- Locks a sliding handle on its tube when turned by finger and thumb, without tools.
- Datum: the tube's axis; the screw stands radially to it.
- M3 thread in an aluminium ring, from 8.1 to 13 mm from the datum; 13 is also the ring's outside.
- It presses on a brass shoe whose flat top lies 8 from the datum. About 300 N is needed, from a finger torque of 0.15 Nm. The thread is greased.
- Room: at the front end of travel a flange lies 8 from the screw's own axis. Nothing may stand further than 35 from the datum.
- It must be removable for service.
- Air, bare hands, 200 °C bake.
- Yearly quantity: 300.

Fingers supply 0.15 Nm, and a greased M3 thread turns that into about 0.15/(0.17 x 0.003) = 294 N. The head must make that torque easy within 8 mm of room. At 12 mm across it needs 12.5 N from finger and thumb and leaves 2 mm to the flange. It is 2.5 mm thick, with a knurled rim.

The shank is 6.5 mm long. With its tip on the shoe, the head stands 1.5 mm clear of the ring, so it can't bottom before it grips. The tip is chamfered to a 2.3 mm flat, which also starts the thread.

Under the head a relief, 2.3 mm across and 1.3 mm long, lets the threading tool run out. It carries only the finger torque: 16 x 150/(π x 2.3³) = 63 MPa.

Stainless 303 cuts cleanly and needs no plating, so the screw is turned, knurled and threaded on the bar.

The model, in OpenSCAD:

```openscad
// Thumbscrew, drawn with its tip at the origin and its head up.
// The tip stands 8 from the tube's axis, from which KNOB_TOP and SHOE_TOP are measured.

$fn = 96;

M3 = 3;
EDGE = 0.3;
KNOB_D = 12;
KNOB_T = 2.5;
KNOB_TOP = 17;
TIP_D = 2;
RELIEF_D = 2.3;
RELIEF_L = 1.3;
SHOE_TOP = 8;
SHANK_L = KNOB_TOP - KNOB_T - SHOE_TOP;

rotate_extrude()
    polygon([
        [0, 0],
        // the relief's diameter runs through to the tip and stands proud of the chamfer's end
        [RELIEF_D / 2, 0],
        [RELIEF_D / 2, (RELIEF_D - TIP_D) / 2],
        [M3 / 2, (M3 - TIP_D) / 2],
        [M3 / 2, SHANK_L - RELIEF_L],
        [RELIEF_D / 2, SHANK_L - RELIEF_L],
        [RELIEF_D / 2, SHANK_L],
        // the rim is knurled on the lathe and drawn plain
        [KNOB_D / 2 - EDGE, SHANK_L],
        [KNOB_D / 2, SHANK_L + EDGE],
        [KNOB_D / 2, SHANK_L + KNOB_T - EDGE],
        [KNOB_D / 2 - EDGE, SHANK_L + KNOB_T],
        [0, SHANK_L + KNOB_T]
    ]);
```
